The plastic covers of a robot's column hang on two aluminium uprights. One common bracket, used four times at the back and four times at the front, should join them.

Datum: midway between the uprights, on their face; y points outward.
- Uprights: faces 20 mm wide, centred at x ±55, each with an M5 thread at z 0.
- Cover fixings meet the bracket at y 60, z 0.
- Some covers have ball studs at x ±15. Their rubber sockets snap into 9 mm holes and have a 2 mm groove. Each takes 40 N to pull out.
- Other covers are held by M4 screws at x ±27.
- One cover has a locating tongue at x 0. It is 12 × 2.4 mm at its tip and, with its draft, 12.46 × 2.86 mm at the bracket.
- Cables pass between the uprights and the covers.

Yearly need: 9,600. Dry indoor use.

The socket's groove asks for 2 mm sheet, so I bend a hat from 2 mm DC01: feet on the uprights, a flat top 60 mm out, and 80 mm clear between the legs for cables. It is laser-cut and zinc plated.

It is 24 mm high. Pulling a cover loads each side with 40 N, 26 mm from the leg. At the 9 mm hole 15 × 2 mm remains, so the stress is 40 × 26 / 10 = 104 MPa even if the legs give no help. DC01 carries that.

Every bracket has both pairs of holes: 9 mm for sockets, and 5.4 mm for pressed-in M4 nuts, since 2 mm is too thin for a good M4 thread. The slot in the middle leaves 0.37 mm round the tongue. One part number then covers all eight places.

The model, in CadQuery:

```python
"""Shell bracket. The origin lies midway between the uprights, 20 mm behind their face; y points outward."""

import cadquery as cq

SIDES = (1, -1)
CLEAR = {3: 3.4, 4: 4.5, 5: 5.5, 6: 6.6}  # clearance holes
CLINCH = {3: (4.2, 6.3, 1.5), 4: (5.4, 7.9, 2), 5: (6.4, 8.7, 2)}  # self-clinching nuts: hole, body, height
STUD_HOLE = 9
SPINE_X = 55
SPINE_W = 20
SPINE_D = 40
SPINE_FACE = SPINE_D / 2
HAT_T, HAT_W, HAT_H, HAT_Y, HAT_REAR_X, HAT_FRONT_X = 2, 84, 24, 80, 15, 27
TONGUE = (12, 2.4)

SPINE_HOLES = [(s * SPINE_X, 0) for s in SIDES]


def spine_hat(reach, height):
    """A hat on the uprights' face that reaches out to y = reach, about z = 0."""
    foot = SPINE_X + SPINE_W / 2
    outer = HAT_W / 2
    inner = outer - HAT_T
    half = [
        (inner, reach - HAT_T),
        (inner, SPINE_FACE),
        (foot, SPINE_FACE),
        (foot, SPINE_FACE + HAT_T),
        (outer, SPINE_FACE + HAT_T),
        (outer, reach),
    ]

    def at_bend(edge):
        return abs(edge.Center().x) < outer + HAT_T / 2

    def inside(edge):
        return SPINE_FACE + HAT_T / 2 < edge.Center().y < reach - HAT_T / 2

    # inside radii are one thickness
    return (
        cq.Workplane("XY")
        .polyline([*half, *((-x, y) for x, y in reversed(half))])
        .close()
        .extrude(height / 2, both=True)
        .edges("|Z")
        .filter(lambda e: at_bend(e) and inside(e))
        .fillet(HAT_T)
        .edges("|Z")
        .filter(lambda e: at_bend(e) and not inside(e))
        .fillet(2 * HAT_T)
    )


bracket = (
    spine_hat(HAT_Y, HAT_H)
    .copyWorkplane(cq.Workplane("XZ", origin=(0, SPINE_FACE, 0)))
    .pushPoints(SPINE_HOLES)
    .hole(CLEAR[5])
    .copyWorkplane(cq.Workplane("XZ", origin=(0, SPINE_FACE, 0)))
    .pushPoints([(s * HAT_REAR_X, 0) for s in SIDES])
    .hole(STUD_HOLE)
    .copyWorkplane(cq.Workplane("XZ", origin=(0, SPINE_FACE, 0)))
    .pushPoints([(s * HAT_FRONT_X, 0) for s in SIDES])
    .hole(CLINCH[4][0])
)

tongue_slot = (
    cq.Workplane("XZ", origin=(0, HAT_Y, 0))
    .rect(TONGUE[0] + 1.2, TONGUE[1] + 1.2)
    .extrude(HAT_T)
)

result = bracket.cut(tongue_slot)
```
